- Marks off the 16 tool stations on the front of a lathe turret, and leaves room to number each.
- It lies flat on a round steel cover, centred on the turret's axis, and turns with it.
- The cover has four M3 threads on a 230 mm circle, 90° apart. Seen from the front, the first lies 11.25° anticlockwise from a station's centre line.
- The cover's own screw heads begin 138 mm from the axis and must stay free.
- Stations are 22.5° apart.
- It carries no load. Flood coolant and chips wash over it, and hands pass it when tools are clamped from the front.
- One per turret, 200 a year.

Nothing pulls on this ring, so it only has to stay flat, legible and free of rust. A 1 mm sheet of 5052 aluminium does that. It is cut by laser, which needs no tool at 200 a year.

The ring runs from 186 to 242 mm across and stays 17 clear of the cover's screw heads. Two engraved circles and 16 radial ticks divide it into fields, one for each station. At mid-radius a field is 2π × 107/16 = 42 wide, and it is 23 high, which leaves room to add a number.

The lines are V-shaped, 0.3 deep and 0.6 wide at the surface. They are cut into the metal, so wiping does not remove them.

The four 3.4 mm holes sit on ticks, midway between stations, where they take no space from a number. The ring's inner and outer edges are chamfered 0.3 because hands brush past them.

The model, in build123d:

```python
"""Number ring."""

from build123d import *

CLEAR = {3: 3.4, 4: 4.5, 5: 5.5, 6: 6.6, 8: 9, 10: 11}
RIGHT = (1, 0, 0)
DOWN = (0, 0, -1)
STATIONS = 16
DIAL_OD, DIAL_ID, DIAL_T, DIAL_EDGE, DIAL_PCD = 242, 186, 1, 0.3, 230
DIAL_LINES, DIAL_VEE = (DIAL_OD / 2 - 2.5, DIAL_ID / 2 + 2.5), 0.3


def spot(at, out):
    """A place on a face, its z pointing out of the metal."""
    return Plane(at, z_dir=out).location


def circle(pcd, count, start=0, z=0, out=DOWN):
    """Places on a bolt circle of a round piece; DOWN is its front."""
    return [Rot(0, 0, start + 360 * k / count) * spot((pcd / 2, 0, z), out) for k in range(count)]


DIAL_BOLTS = (DIAL_PCD, 4, -180 / STATIONS)


def turned(*rows, mode=Mode.ADD):
    """Revolves a closed half section of (diameter, z) about z; a third number chamfers that corner, or rounds it if negative."""
    at, edges, points = [Vector(row[0] / 2, row[1]) for row in rows], [sum(row[2:]) for row in rows], []
    for k, edge in enumerate(edges):
        points += [at[k] + (at[n % len(at)] - at[k]).normalized() * edge for n in (k - 1, k + 1)] if edge > 0 else [at[k]]
    with BuildSketch(Plane.XZ) as half:
        Polygon(*points, align=None)
        for corner, edge in zip(at, edges):
            if edge < 0:
                fillet(half.vertices().sort_by_distance(corner)[0], -edge)
    return revolve(half.sketch, Axis.Z, mode=mode)


def drill(places, *steps, point=True):
    """Stepped holes of (diameter, depth); the last step ends in the drill's point."""
    rows, top = [(0, 0)], 0
    for d, depth in steps:
        rows, top = rows + [(d, -top), (d, -depth)], depth
    tool = turned(*rows, (0, -top - 0.3 * steps[-1][0] * point), mode=Mode.PRIVATE)
    add([place * tool for place in places], mode=Mode.SUBTRACT)


def bore(places, *steps):
    drill(places, *steps, point=False)


def oblong(x0, x1, z0, z1):
    return [(x0, z0), (x1, z0), (x1, z1), (x0, z1)]


with BuildPart() as ring:
    turned(*[(*corner, DIAL_EDGE) for corner in oblong(DIAL_ID, DIAL_OD, 0, DIAL_T)])
    vee = [(-2 * DIAL_VEE, -DIAL_VEE), (2 * DIAL_VEE, -DIAL_VEE), (0, DIAL_VEE)]
    for r in DIAL_LINES:  # two engraved circles, and a tick between each two stations
        turned(*[(2 * (r + side), z) for side, z in vee], mode=Mode.SUBTRACT)
    with BuildSketch(Plane.YZ.offset(DIAL_LINES[1])) as section:
        Polygon(*vee, align=None)
    tick = extrude(section.sketch, DIAL_LINES[0] - DIAL_LINES[1], dir=RIGHT, mode=Mode.PRIVATE)
    add([Rot(0, 0, 360 * (k + 0.5) / STATIONS) * tick for k in range(STATIONS)], mode=Mode.SUBTRACT)
    bore(circle(*DIAL_BOLTS), (CLEAR[3], DIAL_T))

result = ring.part
```
